Please draw the lever by which a servo link moves a drone's aileron. There is one on each wing, 200 a year.

Measure from the hinge line, at the aileron's middle. The link's pin must sit 2 mm aft of that line and 16 mm below it. The pin is a shoulder screw with an M2 thread 3 mm long, and the link runs on the side 1.5 mm off centre. The aileron is solid spruce, 560 mm long. Its lower face is about 6 mm below the hinge line and rises aft at 3.4°. Its nose starts 3 mm ahead of the line. A hinge shank 3 mm thick runs 15 mm aft inside the wood, right at the middle, so keep fasteners away from it. For the hinge's knuckle the nose is notched there, 5 mm wide and right through, to about 4 mm aft of the line.

The aileron swings ±20°. With the servo stalled at 0.7 N m the link pulls up to 48 N either way. It lives outdoors.

The link pulls 48 N about 10 mm below the wood, so the lever tries to tip. A blade let into a slot would cut the spruce just where the hinge sits. A T needs no slot: its foot, 24 × 18 mm and 2 mm thick, lies on the face, bonded and held by two tapping screws. It bridges the hinge's notch, which must stay free of glue.

It starts as a stock T section of 25 × 25 × 3 mm in 6063 aluminium. The foot is milled to 24 mm wide and 2 mm thick; the rest is sawing, drilling and one tapped hole. The web is 3 mm thick, which gives the M2 pin its full thread and puts the link's side 1.5 mm off centre by itself.

The foot starts 1.5 mm ahead of the hinge line. Measured from its front edge and along the sloping face, the pin's hole comes 2.9 mm aft and 10.1 mm down. The screws stand 9 mm either side of the middle, clear of the hinge shank. The rear is sawn off at a 35° slant, since the web needs no length at its tip: it is 18 mm long at the face and about 7 mm at the end.

The part in build123d (millimetres):

```python
"""Aileron horn.

The origin is the middle of the foot's front edge, on the aileron's lower face, not the hinge line. x runs along the span, y aft along that face, z up into the wood.
"""

import math
from build123d import *

WING_UPPER = ((0.018, 50), (0.09, 28), (0.35, 10), (1.1, 0), (None, -10))
WING_LOWER = ((0.016, 40), (0.09, 16), (0.25, 5), (1.1, 0), (None, -3.4))
WING_SKIN = 0.9
FLAP_CHORD = 43
AILERON_L = 560
HORN_T = 3
HORN_DEPTH = 16
HORN_MITRE = 35
CRANK = (2, -16)
HORN_FOOT = (24, 18, 2)
HORN_FROM = -1.5
HORN_SCREWS = ((9, 6), (-9, 11))
CLEAR = {2: 2.4, 2.5: 2.9, 3: 3.4, 4: 4.5, 5: 5.5}  # ISO 273, medium


def polar(r, angle):
    return r * math.cos(math.radians(angle)), r * math.sin(math.radians(angle))


def tan(angle):
    return math.tan(math.radians(angle))


def at(origin, z_dir=(0, 0, 1), x_dir=None):
    return Plane(origin=origin, x_dir=x_dir, z_dir=z_dir).location


AILERON = dict(upper=-WING_UPPER[-1][1], lower=-WING_LOWER[-1][1], skin=WING_SKIN, start=-AILERON_L / 2, end=AILERON_L / 2)


def hinge_rise(flap):
    return FLAP_CHORD * (tan(flap["upper"]) - tan(flap["lower"])) / 2


def wedge(flap, y0, y1, out):
    """The section of a control surface, or of what lies next to it, measured from the hinge line."""
    top = [(y, (FLAP_CHORD - y) * tan(flap["upper"]) + out - hinge_rise(flap)) for y in (y0, y1)]
    bottom = [(y, (y - FLAP_CHORD) * tan(flap["lower"]) - out - hinge_rise(flap)) for y in (y0, y1)]
    return [bottom[0], bottom[1], top[1], top[0]]


def horn_seat(flap):
    """On the surface's lower face, at the front of the horn's foot."""
    return Location((0, *wedge(flap, HORN_FROM, 0, flap["skin"])[0]), (flap["lower"], 0, 0))


def horn_section():
    """The corners of the horn's T, as x and z."""
    half = [(HORN_FOOT[0] / 2, 0), (HORN_FOOT[0] / 2, -HORN_FOOT[2]), (HORN_T / 2, -HORN_FOOT[2]), (HORN_T / 2, -HORN_DEPTH)]
    return [*half, *((-x, z) for x, z in half[::-1])]


def horn_eye(flap):
    return (horn_seat(flap).inverse() * Pos(HORN_T / 2, *CRANK)).position


flap = AILERON

with BuildPart() as tee:
    with BuildSketch(Plane.XZ):
        Polygon(*horn_section(), align=None)
    extrude(amount=HORN_FOOT[1], dir=(0, 1, 0))
    split(bisect_by=Plane((0, HORN_FOOT[1], 0), z_dir=(0, *polar(1, -HORN_MITRE))), keep=Keep.BOTTOM)
    with Locations(HORN_SCREWS):
        Hole(CLEAR[2] / 2)
    with Locations(at(horn_eye(flap), (1, 0, 0))):
        Hole(2 / 2)

result = tee.part
```
